- Job: slow a small servo motor by 6.5 and turn a countershaft in a robot's gear room.
- Datum: the wall in which the countershaft's ball bearing (10 × 26 × 8) sits flush.
- Motor pinion: module 1, 12 teeth, profile shift +0.4, 20°, 45 mm away, teeth from 2 to 14 mm off the wall.
- Countershaft: a seat from the wall to a shoulder at 13 mm, with a 4 mm key, 10 mm long. Seats are ground to 12.012 mm, on one shaft in three to 12.024 mm.
- The next gear starts at 17 mm.
- Torque on the hub: up to 28 N m, on the 12.024 mm shaft; oil.
- One design for all three shafts of a robot: 9,000 pieces a year.

Twelve teeth times 6.5 is 78. A shift of −0.4 cancels the pinion's and keeps the centres at 45 mm. The wheel is 79.2 mm across and its teeth are 10 mm wide, so the wider pinion always covers them.

Only 13 mm of shaft is available, and a 10 mm key alone is short for 28 N m that reverses. The fit therefore carries the torque. With a 12.000 mm bore on the 12.024 mm seat the pressure is about 200 MPa, and 10 mm of length holds some 50 N m at a friction of 0.12. The key is a back-up.

The teeth start 3 mm off the wall, on a short 24 mm hub. Its last millimetre is only 15 mm across, so it touches the bearing's inner ring and not the outer one.

16MnCr5 is turned, broached for the key, hobbed and case-hardened. Bore and flanks are ground, since the fit depends on hundredths.

The model, in CadQuery:

```python
"""Counter wheel. Its axis is z; the wall with the ball bearing, from which the brief counts, lies at z = 66, and the wheel stands on its +z side."""

import math
import cadquery as cq


def polar(radius, angle):
    return radius * math.cos(math.radians(angle)), radius * math.sin(math.radians(angle))


module, teeth, start, end, shift = 1, 78, 69, 79, -0.4
backlash = 0.025  # off each tooth: a mesh stays free with its centres 0.07 too close
tip = module * (teeth + 2 + 2 * shift) / 2
root = tip - 2.25 * module

LEAD_IN = 0.5
KEY = {4: (2.5, 1.8), 6: (3.5, 2.8), 8: (4, 3.3)}  # DIN 6885: depth in the shaft and in the hub
KEY_WIDTH = 4
PRESSURE_ANGLE = 20
GEAR_WALL = (54, 66)


def half_tooth(radius):
    """Half the angle that an involute tooth takes at a radius, in degrees."""
    angle, pitch = math.radians(PRESSURE_ANGLE), module * teeth / 2
    there = math.acos(min(pitch * math.cos(angle) / radius, 1))
    thick = module * (math.pi / 2 + 2 * shift * math.tan(angle)) - backlash
    return math.degrees(thick / (2 * pitch) + math.tan(angle) - angle - math.tan(there) + there)


def tooth_gap():
    """The gap between two teeth, centred on +x and open beyond the tips."""
    radii = [root + (tip + 0.15 - root) * share for share in (0, 0.1, 0.3, 0.62, 1)]
    flank = [polar(r, 180 / teeth - half_tooth(r)) for r in radii]
    other = [(x, -y) for x, y in flank]
    return (
        cq.Workplane("XY", origin=(0, 0, start))
        .moveTo(*flank[0])
        .threePointArc(flank[1], flank[2])
        .threePointArc(flank[3], flank[4])
        .lineTo(tip + module, 0)
        .lineTo(*other[4])
        .threePointArc(other[3], other[2])
        .threePointArc(other[1], other[0])
        .close()
        .extrude(end - start)
    )


wall = GEAR_WALL[1]
bore, boss, hub = 12 / 2, 15 / 2, 24 / 2
boss_lead_in = 0.4

# Corners (radius, z), with a lead-in on every square outside corner
profile = [
    (bore + LEAD_IN, wall),
    (boss - boss_lead_in, wall),
    (boss, wall + boss_lead_in),
    (boss, wall + 1),
    (hub - LEAD_IN, wall + 1),
    (hub, wall + 1 + LEAD_IN),
    (hub, start),
    (tip - LEAD_IN, start),
    (tip, start + LEAD_IN),
    (tip, end - LEAD_IN),
    (tip - LEAD_IN, end),
    (bore + LEAD_IN, end),
    (bore, end - LEAD_IN),
    (bore, wall + LEAD_IN),
]
wheel = cq.Workplane("XZ").polyline(profile).close().revolve(360, (0, 0), (0, 1))

keyway = cq.Workplane("XY", origin=(0, 0, wall)).box(
    bore + KEY[KEY_WIDTH][1], KEY_WIDTH, end - wall, centered=(False, True, False)
)
wheel = wheel.cut(keyway)

# Spur teeth, the first one on +x
gap = tooth_gap().val()
gaps = cq.Workplane("XY").polarArray(0, 180 / teeth, 360, teeth).eachpoint(lambda loc: gap.moved(loc))

result = wheel.cut(gaps)
```
